Design the hard core of a prosthetic thumb's tip, 500 a year. It slides on a plastic tang and carries the soft rubber that touches the object.

Datum: the thumb's outer joint; z toward the tip, y toward the palm.
- Tang: from z 10 to 21, tapering from 6.4 × 7.3 mm to 6.1 × 6.7 mm. Its back face runs from y −4.1 to −3.6.
- The link's shoulder at z 10 is 11.7 mm wide and 11 mm deep, with rounded corners; the outside should run on from it.
- Two M2 pan-head screws, heads 4 mm across, enter the tang from the −x side at y 0.8, z 13.3 and 18.1.
- The rubber is moulded on afterwards. It forms the surface from z 23.5 to about 40, with a slanted pressing face toward the palm.

A pinch presses with 14 N at z 36. The rubber must not peel or twist off. A glove goes over it.

The pinch acts far out in the rubber, so the rubber needs a bone. I give the shell a blade 3 mm thick that runs on inside the rubber to z 36. At the seam it is about 5 mm deep and sees 14 N × 12.5 mm = 175 N mm, some 13 MPa. A 1.6 mm hole through the blade lets the rubber join across it, so it is held by shape as well as by its bond.

Below the seam is a closed shell in glass-filled polyamide, moulded so that its rounded outside meets the link's shoulder nearly flush. The pocket follows the tang's taper with 0.03 mm of play. It carries the bending, and the screws only keep the tip on.

Both screw heads sink into seats 4.1 mm from the middle, under the glove. About 1 mm of wall remains beneath them. The tang's taper also gives the mould's core its draft.

The model, in CadQuery:

```python
"""Thumb tip."""

import math
import cadquery as cq

SEAM_Z = 10
TANG_Z, THUMB_TANG_Z, TANG_PALM = 24.5, 21, 3.2
TIP_SCREW_Y, TIP_SCREW_Z, TIP_SEAT = 0.8, (13.3, 18.1), -4.1
STEM_W = 3  # the blade inside the rubber
THUMB_ROWS = [(10, -5.5, 5.4, 5.8, 2.7), (19, -5.2, 5.6, 5.6, 2.6), (23.5, -5, 5.6, 5.4, 2.4), (26.5, -4.4, 5.6, 5.3, 2.3), (29, -2.6, 5.6, 5, 2.1),
              (33, -2.5, 5.4, 4.9, 2), (40.5, -2.4, 5.2, 4.8, 2)]  # z, back, palm, half width, fullness
THUMB_PAD_Z = 23.5
THUMB_STEM = [(-1.4, 22.5), (3.8, 22.5), (3.6, 32.4), (-1, 36.2)]


def last_before(values, value):
    """The index of the last of the rising values that is not above value."""
    return sum(v <= value for v in values) - 1


def row_at(rows, z):
    """The row at z, on curves through the given rows that never overshoot them."""
    k = min(max(last_before([r[0] for r in rows], z), 0), len(rows) - 2)
    rate = lambda i: [(b - a) / (rows[i + 1][0] - rows[i][0]) for a, b in zip(rows[i], rows[i + 1])]
    slope = lambda i: [2 * p * q / (p + q) if p * q > 0 else 0 for p, q in zip(rate(max(i - 1, 0)), rate(min(i, len(rows) - 2)))]
    h = rows[k + 1][0] - rows[k][0]
    t = (z - rows[k][0]) / h
    return [(1 + 2 * t) * (1 - t) ** 2 * a + t * (1 - t) ** 2 * h * p + t * t * (3 - 2 * t) * b + t * t * (t - 1) * h * q
            for a, b, p, q in zip(rows[k], rows[k + 1], slope(k), slope(k + 1))]


def steps(start, end, count):
    return [start + (end - start) * k / count for k in range(count + 1)]


def tang_section(z, grow=0.0):
    slim = (z - SEAM_Z) / (TANG_Z - SEAM_Z)
    half = 3.2 - 0.2 * slim + grow
    back, palm = -4.1 + 0.6 * slim - grow, TANG_PALM - 0.2 * slim + grow
    section = cq.Sketch().rect(2 * half, palm - back).vertices().fillet(1.2 + grow)
    return section.moved(cq.Location(cq.Vector(0, (back + palm) / 2, z)))


def oval(z, back, palm, half, fullness):
    """A section between an ellipse (2) and a square, with a slight crease where the mould parts."""
    mid, deep, edges = (back + palm) / 2, (palm - back) / 2, []
    for way in (-1, 1):
        fine = [cq.Vector(way * half * s ** (2 / fullness), mid + way * deep * math.copysign(abs(c) ** (2 / fullness), c) * (1 - 0.03 * s ** (2 / fullness)), z)
                for c, s in ((math.cos(t), max(round(math.sin(t), 9), 0)) for t in steps(0, math.pi, 200))]
        run = [0]
        for a, b in zip(fine, fine[1:]):
            run.append(run[-1] + (b - a).Length)
        spots = [(last_before(run, s), s) for s in steps(0, run[-1], 8)[1:-1]]
        points = [fine[0], *(fine[i] + (fine[i + 1] - fine[i]) * ((s - run[i]) / (run[i + 1] - run[i])) for i, s in spots), fine[-1]]
        tangents = [cq.Vector(way * end, -way * 0.03, 0) * (run[-1] / 8) for end in (1, -1)]
        edges.append(cq.Edge.makeSpline(points, tangents=tangents, parameters=list(range(9)), scale=False))
    return cq.Wire.assembleEdges(edges)


# The shell, up to the rubber's seam
outside = cq.Solid.makeLoft([oval(*row_at(THUMB_ROWS, z)) for z in steps(THUMB_ROWS[0][0], THUMB_ROWS[-1][0], 24)])
beyond = cq.Workplane("XY", origin=(0, 0, THUMB_PAD_Z)).rect(20, 20).extrude(20)
tip = cq.Workplane(obj=outside).cut(beyond)

# The stem; the rubber keys into its hole
key = (sum(y for y, _ in THUMB_STEM) / 4, (THUMB_PAD_Z + THUMB_STEM[2][1]) / 2 + 0.8)
stem = (
    cq.Workplane("YZ")
    .polyline(THUMB_STEM).close()
    .extrude(STEM_W / 2, both=True)
    .edges(cq.selectors.NearestToPointSelector((0, *THUMB_STEM[2]))).fillet(1)
    .edges(cq.selectors.NearestToPointSelector((0, *THUMB_STEM[3]))).fillet(0.5)
    .cut(cq.Workplane("YZ").center(*key).circle(0.8).extrude(3, both=True))
)
tip = tip.union(stem)

# The pocket for the link's tang
tang = (
    cq.Workplane("XY")
    .placeSketch(tang_section(SEAM_Z - 1, 0.03), tang_section(THUMB_TANG_Z + 0.3, 0.03))
    .loft(ruled=True)
)
tip = tip.cut(tang)

# The two screws, with their seats
for z in TIP_SCREW_Z:
    seat = cq.Solid.makeCone(4.2 / 2, 4.3 / 2, TIP_SEAT + 7, cq.Vector(TIP_SEAT, TIP_SCREW_Y, z), cq.Vector(-1, 0, 0))
    tip = tip.cut(cq.Workplane(obj=seat))
screw_holes = (
    cq.Workplane("YZ", origin=(-2.5, 0, 0))
    .pushPoints([(TIP_SCREW_Y, z) for z in TIP_SCREW_Z])
    .circle(2.1 / 2)
    .extrude(-4.5)
)

result = tip.cut(screw_holes)
```
